Two concave mirrors of a double monochromator must stand one above the other on an aluminium bench plate, each adjustable in tilt and by 2 mm either way in focus. Taking as datum the midpoint between the plate's two 4.5 mm holes, 40 mm apart, the mirrors' round cells, 54 mm across with a 9 mm floor, are centred 54 and 114 mm up, with their backs 7.5 mm in front of the hole line; each is drawn back by three M3 x 16 screws on a 40 mm circle, one of them straight below the centre, against three M3 x 0.25 adjusters 12 mm long. A hood leaves 11 mm behind the hole line and 161 mm of height, and the screws and adjusters are turned from behind through its hatch; 1,000 a year at 15 to 35 C.

One plate carries both mirrors, so their 60 mm spacing is machined and not assembled. It is milled from 6061-T6, the same kind of metal as the bench, and measures 58 x 142 x 10 mm: 2 mm wider than the cells on each side and 1 mm higher than the upper one.

The front face stands 2.5 mm behind the cells, which leaves room for the 2 mm of focus. The adjusters' threads run through the full 10 mm; one turn tilts a cell by 0.25/30 rad, about 0.5 degrees. Each adjuster sits 20 degrees round the circle from its screw. That is 7 mm between centres, close enough to bend the cell little, and it leaves 2 mm of metal beside the screw's counterbore. The counterbores are 3.5 mm deep, so the heads lie below the rear face and the screws reach 16 - 6.5 - 2.5 = 7 mm into the cells. Two M4 threads in the foot take screws from below.

The model, in FreeCAD:

```python
"""Collimator post. Its y counts from 36 mm below the top of the bench plate, and z = 0 lies 5 mm in front of the hole line."""

from math import cos, radians, sin

import FreeCAD as App
import Part
from FreeCAD import Vector

PITCH = {4: 0.7}
CLEAR = {3: 3.4}
HEAD_BORE = {3: 6.5}


def ring_of(radius, count, start=90):
    return [(radius * cos(radians(start + 360 * k / count)), radius * sin(radians(start + 360 * k / count))) for k in range(count)]


BASE_TOP = 36
MIDDLE_Z = 120
STAGE = 30
STAGE_Z = (MIDDLE_Z - STAGE, MIDDLE_Z + STAGE)
LARGE = dict(pull=ring_of(20, 3, 270), push=ring_of(20, 3, 290))
MOUNT_T = 10
PULL_SEAT = -6.5
POST = {"collimator": (58, MOUNT_T, 178, 40)}


def shifted(points, by, z=0):
    return [Vector(x + by[0], y + by[1], z) for x, y in points]


def drill(points, way, d, depth):
    return [Part.makeCylinder(d / 2, depth, point, way) for point in points]


def tap(points, way, m, depth):
    """A blind thread, drilled three pitches deeper."""
    return drill(points, way, m, depth) + drill(points, way, m - PITCH[m], depth + 3 * PITCH[m])


def post(name):
    """A post's blank with its foot threads: x across, y up, its front face at z = 0."""
    w, t, top, pitch = POST[name]
    blank = Part.makeBox(w, top - BASE_TOP, t, Vector(-w / 2, BASE_TOP, -t))
    feet = [Vector(s * pitch / 2, BASE_TOP, -t / 2) for s in (-1, 1)]
    return blank.cut(tap(feet, Vector(0, 1, 0), 4, 10))


def cell_holes(optic, heights):
    """For each cell, three counterbored holes and three fine threads."""
    up = Vector(0, 0, 1)
    holes = []
    for z in heights:
        pull = shifted(optic["pull"], (0, z), -MOUNT_T)
        push = shifted(optic["push"], (0, z), -MOUNT_T)
        holes += drill(pull, up, CLEAR[3], MOUNT_T)
        holes += drill(pull, up, HEAD_BORE[3], PULL_SEAT + MOUNT_T)
        holes += drill(push, up, 3, MOUNT_T)
    return holes


name = "collimator"
optic = LARGE
heights = STAGE_Z

result = post(name).cut(cell_holes(optic, heights)).removeSplitter()
Part.show(result)
```
